The hand lever of a jack is a loose steel tube, 20 mm outside, that the user plugs into a socket. This part is the socket's receiving end.

- It joins permanently to a yoke with two upright cheeks of S355, 3 mm thick and 12.6 mm apart inside. Their straight top edges, about 35 mm long, run parallel to the lever.
- Between the cheeks it may dip at most 4 mm below those edges, and only 1.45 mm at the front, where a bent web joins the cheeks.
- Links beside the cheeks, 19 mm apart inside, rise level with the edges. Anything wider must stay above them.
- The lever must go in easily with muddy hands, and always to the same depth.
- The lever brings a moment of 190 Nm.
- Outdoor use, painted. 20,000 a year.

A round pipe settles by itself on two parallel edges and can be welded along both, so I start from sawn S355 pipe, 26.9 mm outside with a 4.5 mm wall. On edges 12.6 mm apart it would dip 1.57 mm between the cheeks. The web stops it at 1.45 mm, which leaves about 0.1 mm at the edges for the welds to bridge. At the links it is already above the edges.

The pipe's own 17.9 mm bore is too small for the lever, and that is useful. Drilling it to 21 mm for 63 mm of its 68 mm length gives the 20 mm tube 1 mm of play and leaves a shoulder for it to stop on. No pin or plug is needed.

The depth keeps the bearing forces down: 190 Nm over about 61 mm makes about 3 kN at each end of the bore. The wall there is still 2.95 mm. A countersink of 24 mm guides the lever in.

The part in CadQuery (millimetres):

```python
"""Sleeve."""

import math
import cadquery as cq

SLEEVE_D = 26.9
SLEEVE_L = 68
SLEEVE_MOUTH = 24
SLEEVE_T, SLEEVE_BORE, SLEEVE_DEPTH = 4.5, 21, 63  # thick 3/4 inch pipe, drilled to size; the lever bottoms on the shoulder that is left

pipe_bore = SLEEVE_D - 2 * SLEEVE_T
shoulder = SLEEVE_L - SLEEVE_DEPTH
drill_point = (SLEEVE_BORE - pipe_bore) / 2 / math.tan(math.radians(118 / 2))
countersink = (SLEEVE_MOUTH - SLEEVE_BORE) / 2  # 90 degrees

result = (
    cq.Workplane("XZ")
    .polyline([
        (pipe_bore / 2, 0),
        (SLEEVE_D / 2, 0),
        (SLEEVE_D / 2, SLEEVE_L),
        (SLEEVE_MOUTH / 2, SLEEVE_L),
        (SLEEVE_BORE / 2, SLEEVE_L - countersink),
        (SLEEVE_BORE / 2, shoulder),
        (pipe_bore / 2, shoulder - drill_point),
    ])
    .close()
    .revolve(360, (0, 0, 0), (0, 1, 0))
)
```
